The hood of an enclosed machine is open at the top: a frame of 40 mm aluminium profile round an opening of 780 x 640 mm. Design the clear panel that closes it and keeps hands out. Six clips with M5 threads stand 15 mm inside the edges: one at the middle of the front, one at the middle of the rear, and two on each short side, 85 and 555 mm behind the front edge of the opening. Their faces lie 4 mm below the top of the frame, and nothing but screw heads should stand above it. The room is at 15 to 35 °C. Forty are needed a year.

Polycarbonate is clear and doesn't splinter when something strikes it. A 4 mm sheet fills the step between clips and frame, so the panel lies flush; it weighs 2.4 kg. At forty a year it is routed and drilled from sheet, with no forming.

Polycarbonate expands about 45 millionths per kelvin more than aluminium. Over 20 K and 776 mm that is 0.7 mm. The panel is therefore 776 x 636 mm, with 2 mm free all round, and its six holes are 7 mm for M5 screws, which gives each screw 1 mm of play in every direction. The corners are rounded to 2 mm.

The model, in CadQuery:

```python
"""Roof pane. Origin midway between the short sides, at the front face of the frame, 40 mm in front of the opening; z = 0 is the underside."""

import cadquery as cq

SIDES = (-1, 1)
GRID = 40
WIDTH = 860
HOOD_DEPTH = 720
SIDE_X = WIDTH / 2
POST_X = SIDE_X - GRID
PANE_T, PANE_GAP, PANE_HOLE, BLOCK_REACH = 4, 2, 7, 15
ROOF_BLOCK_Y = (125, 595)

spots = [(s * (POST_X - BLOCK_REACH), y) for s in SIDES for y in ROOF_BLOCK_Y] + [(0, GRID + BLOCK_REACH), (0, HOOD_DEPTH - GRID - BLOCK_REACH)]

result = (
    cq.Workplane("XY")
    .moveTo(0, HOOD_DEPTH / 2)
    .rect(2 * (POST_X - PANE_GAP), HOOD_DEPTH - 2 * (GRID + PANE_GAP))
    .extrude(PANE_T)
    .edges("|Z")
    .fillet(2)
    .faces(">Z")
    .workplane(origin=(0, 0, 0))
    .pushPoints(spots)
    .hole(PANE_HOLE)
)
```
